A vacuum valve is opened and shut by a moulded phenolic knob on a steel stem. We need the core that carries the hand's torque from one to the other, 3,000 a year.

Heights are from the stem's shoulder, which is Ø10 and level with the underside of the knob's hub.

- Stem: the core sits on the shoulder and is centred by a Ø7.45 shank, 13 mm long. The shank has two flats 90° apart, 3 mm from the axis, centred at 7 mm.
- Two M5 × 6 set screws bear on these flats. They enter through Ø5.3 holes in the hub.
- Knob: hub Ø31; its closed top is 36 mm up on the axis, and the core must not show there.
- Torque: 1.5 N·m in use, 4 N·m in misuse. Hands also pull and lean on the knob.
- The knob must come off for service.
- Room air, −30 to 150 °C.

Phenolic is too brittle to hold set-screw threads, so they go in a brass core with the knob moulded round it. C360 turns, reams and taps easily.

The lower boss is Ø17.5 × 12 mm. Round the Ø7.5 bore that leaves 5 mm of wall for the M5 threads, nearly the full length of the screws. At 4 N·m each screw pushes back with about 1.1 kN: 4,000 N·mm / (2 × 1.75 mm), the radius of its tip. The two holes are drilled and tapped after moulding, so that they line up with those in the hub.

The boss is knurled against turning. At its radius 4 N·m is only 4,000 / 8.75 = 460 N.

Above it, phenolic fills the room round a Ø10 neck 8 mm long, under a Ø13 head that anchors the knob against a pull. The neck's wall is only 1.25 mm, but the torque passes through the boss below.

The bore has 0.05 mm play on the shank, to keep the knob true. It is blind, with 2 mm of brass over the drill point, which keeps moulding compound out.

The part in build123d (millimetres):

```python
"""Knob insert."""

from math import radians, tan
from build123d import *

EDGE, BEVEL = 0.3, 1  # small and large break on turned edges
DRILL_POINT = 140
FLUTES = 8
FLUTE_ANGLE = 180 / FLUTES
SET_Z = 7
SET_ANGLES = (FLUTE_ANGLE, FLUTE_ANGLE + 90)
SET_D = 5
INSERT_D, INSERT_L, INSERT_BORE, INSERT_DEPTH = 17.5, 23, 7.5, 21
ANCHOR_D, ANCHOR_Z, ANCHOR_W, ANCHOR_HEAD_D = 10, 12, 8, 13


def rings(part, *places):
    """The circular edges round the axis at each (diameter, height)."""
    return [e for e in part.edges().filter_by(GeomType.CIRCLE) for d, z in places
            if abs(2 * e.radius - d) < 0.01 and (e.arc_center - Vector(0, 0, z)).length < 0.01]


def disc(d, z0, z1):
    """A cylinder on the axis, between two heights."""
    with BuildPart() as boss:
        with BuildSketch(Plane.XY.offset(z0)):
            Circle(d / 2)
        extrude(amount=z1 - z0)
    return boss.part


def drilled(d, mouth, apex):
    """A blind hole on the axis, with the drill's point."""
    cone = d / 2 / tan(radians(DRILL_POINT / 2)) * (1 if mouth > apex else -1)
    with BuildPart() as hole:
        with BuildSketch(Plane.XZ):
            Polygon((0, apex), (d / 2, apex + cone), (d / 2, mouth), (0, mouth), align=None)
        revolve(axis=Axis.Z)
    return hole.part


def set_planes(r, z):
    """A plane across each set screw of the knob, r from the axis and facing outward."""
    return [Plane(Rot(Z=angle) * Pos(r, 0, z) * Plane.YZ.location) for angle in SET_ANGLES]


def insert_outside():
    """The outside of the knob's insert: a knurled boss for the set screws, and a head that anchors it."""
    with BuildPart() as plug:
        add(disc(INSERT_D, 0, ANCHOR_Z))
        add(disc(ANCHOR_D, 0, INSERT_L))
        add(disc(ANCHOR_HEAD_D, ANCHOR_Z + ANCHOR_W, INSERT_L))
        chamfer(rings(plug, (ANCHOR_HEAD_D, INSERT_L)), BEVEL)
    return plug.part


def insert_blank():
    """The insert as it stands in the mould."""
    with BuildPart() as blank:
        add(insert_outside())
        add(drilled(INSERT_BORE, 0, INSERT_DEPTH), mode=Mode.SUBTRACT)
        chamfer(rings(blank, (INSERT_BORE, 0)), EDGE)
    return blank.part


with BuildPart() as insert:
    add(insert_blank())
    with BuildSketch(*set_planes(0, SET_Z)):
        Circle(SET_D / 2)  # M5
    extrude(amount=INSERT_D, mode=Mode.SUBTRACT)

result = insert.part
```
